Over a truck's battery lies a removable deck of 2 mm sheet, which needs a support along each side, 400 a year in all. Each support spans the 176 mm between a steel bulkhead and a steel cross wall, its top against the deck's underside, and takes two M6 deck screws, 8 mm long under the head, at 29 and 141 mm from the bulkhead. A fitter may kneel on the deck, which puts 1,000 N on the middle of one support, and the deck is taken off now and then for repairs in a dry hall.

It is a short beam with two threads. A plain bar, 22 wide and 12 high, cut by laser from S235 plate, does both jobs and welds to the steel at each end.

Under 1,000 N at mid-span, taken as simply supported, it bears 1,000 x 176 / 4 / (22 x 12² / 6) = 83 MPa. The threads lie away from the middle, so they don't weaken that section.

The bar is exactly as long as the gap, 176 mm, and needs no end plates. Both M6 threads go right through, so the tap clears its chips, and the deck screws reach 6 mm into them. The width leaves 8 mm of steel on each side of a thread. The threads are masked when the bar is coated with its weldment.

CAD program (build123d, mm):

```python
"""Deck rail. x is the truck's: the bulkhead's face is at x = 121 (BAY_X). z = 0 is the rail's underside."""

from build123d import *

MAST_D = 111
WALL_T = 10
BAY_X = MAST_D + WALL_T
SPLIT_X, SPLIT_T = 303, 6  # the wall between battery and drive bay
RAIL_W = 22
RAIL_H = 12
DECK_SCREWS = (150, 262)


def outline(*corners, on=Plane.XY):
    """A sketch through corners (x, y), or (x, y, radius)."""
    turn = sum(a[0] * b[1] - a[1] * b[0] for a, b in zip(corners, corners[1:] + corners[:1]))
    with BuildSketch(on) as sketch:
        Polygon(*[c[:2] for c in (corners if turn > 0 else corners[::-1])], align=None)
        for x, y, radius in (c for c in corners if len(c) > 2):
            fillet(sketch.vertices().sort_by_distance((x, y, 0))[0], radius)
    return sketch.sketch


def oblong(x0, x1, y0, y1, radius=0, on=Plane.XY):
    return outline(*[(x, y, radius) if radius else (x, y) for x, y in ((x0, y0), (x1, y0), (x1, y1), (x0, y1))], on=on)


def holes(diameter, places, depth=None):
    with Locations(*places):
        Hole(diameter / 2, depth)


with BuildPart() as rail:
    extrude(oblong(BAY_X, SPLIT_X - SPLIT_T, -RAIL_W / 2, RAIL_W / 2), RAIL_H)
    holes(6, [(x, 0) for x in DECK_SCREWS])

result = rail.part
```
